The part is the bottom of a drone's battery box, which is 310 mm long and 208 mm wide outside. Sixty a year. Datum: the middle of the floor, x toward the door.

Below, four clamps on two cross tubes bear on it. They are centred at x = -64 and 60, y = ±80, each 40 mm long in x and 12 mm wide, with M4 bolts 15 mm either side of its centre. Above, a tapped rail 10 mm wide runs over the bolts at each y = ±80, and the lower battery slides on these rails. The side walls stand along the long edges on inward flanges 18 mm wide, each with 3.3 mm rivet holes 7 mm from its inner edge, at x = -120, -62, 58 and 120.

The upper battery weighs 5.8 kg and the box above its floor about 1.7 kg, and both loads come down through the walls. At 10 g in a hard landing that is 740 N. The batteries need air from below, and spray that gets in must run out.

The lower battery's rails stand right over the clamps, so its weight passes straight through and the floor is only pinched between them. That allows a flat sheet of 5052-H32, laser-cut and powder-coated. It is 2 mm thick.

The upper battery is the harder case. With the box's own weight, 740 N comes down the walls, about 17 mm outside the clamps' edges. Each clamp takes 185 N: 3.1 N m over a strip 40 mm wide. In a 1.5 mm sheet, like the walls, that would be about 210 MPa. The sheet yields near 190 MPa, so such a floor would be overloaded by about 10% and would stay bent. The wall's riveted flange stiffens the strip but ends at the clamp's edge, so it gives no help there. At 2 mm the stress is about 120 MPa, for about 77 g more than at 1.5 mm. A drop test must confirm the margin.

The extra 0.5 mm lies on top, since the clamps fix the underside. The box's designer is asked to set the walls and rails, with all that they carry, 0.5 mm higher. With the flange, the floor's rivets now grip 3.5 mm plus the paint, so 8 mm rivets are asked for here in place of 6 mm ones. The clamps' M4 x 25 bolts still have 4 mm of thread in the rails.

Eight 4.5 mm holes pass the clamp bolts into the rails. Eight 3.3 mm holes at y = ±93 take the rivets, 7 mm from the flanges' inner edges. Three slots of 18 x 132 mm let air in and water out. They end 14 mm short of the bolt line, so the sheet stays whole round the clamps.

The part in OpenSCAD (millimetres):

```openscad
// Box floor.

$fn = 96;

clear_4 = 4.5;
rivet_hole = 3.3;
leg_x = 62;
saddle_bolt = 15;
saddle_y = 80;
box_x = 2;
box_l = 310;
box_w = 208;
floor_t = 2;  // 1.5 would yield at the clamps' edges in a hard landing
box_flange = 18;
rivet_edge = 7;
floor_slots = [-102, -2, 98];
floor_slot = [18, 132];
flange_rivets = [-120, -62, 58, 120];
flange_rivet_y = box_w / 2 - box_flange + rivet_edge;
saddle_bolts_x = [for (x = [-1, 1], s = [-1, 1]) x * leg_x + s * saddle_bolt];
plate_rivets = [for (x = flange_rivets, s = [-1, 1]) [x, s * flange_rivet_y]];
floor_bolts = [for (x = saddle_bolts_x, s = [-1, 1]) [x - box_x, s * saddle_y]];

module rounded_rectangle(size, r) {
    offset(r = r)
        square([size[0] - 2 * r, size[1] - 2 * r], center = true);
}

module box_plate() {
    difference() {
        rounded_rectangle([box_l, box_w], 2);
        for (p = plate_rivets)
            translate(p)
                circle(d = rivet_hole);
    }
}

linear_extrude(height = floor_t)
    difference() {
        box_plate();
        for (x = floor_slots)
            translate([x, 0])
                rounded_rectangle(floor_slot, 2);
        for (p = floor_bolts)
            translate(p)
                circle(d = clear_4);
    }
```
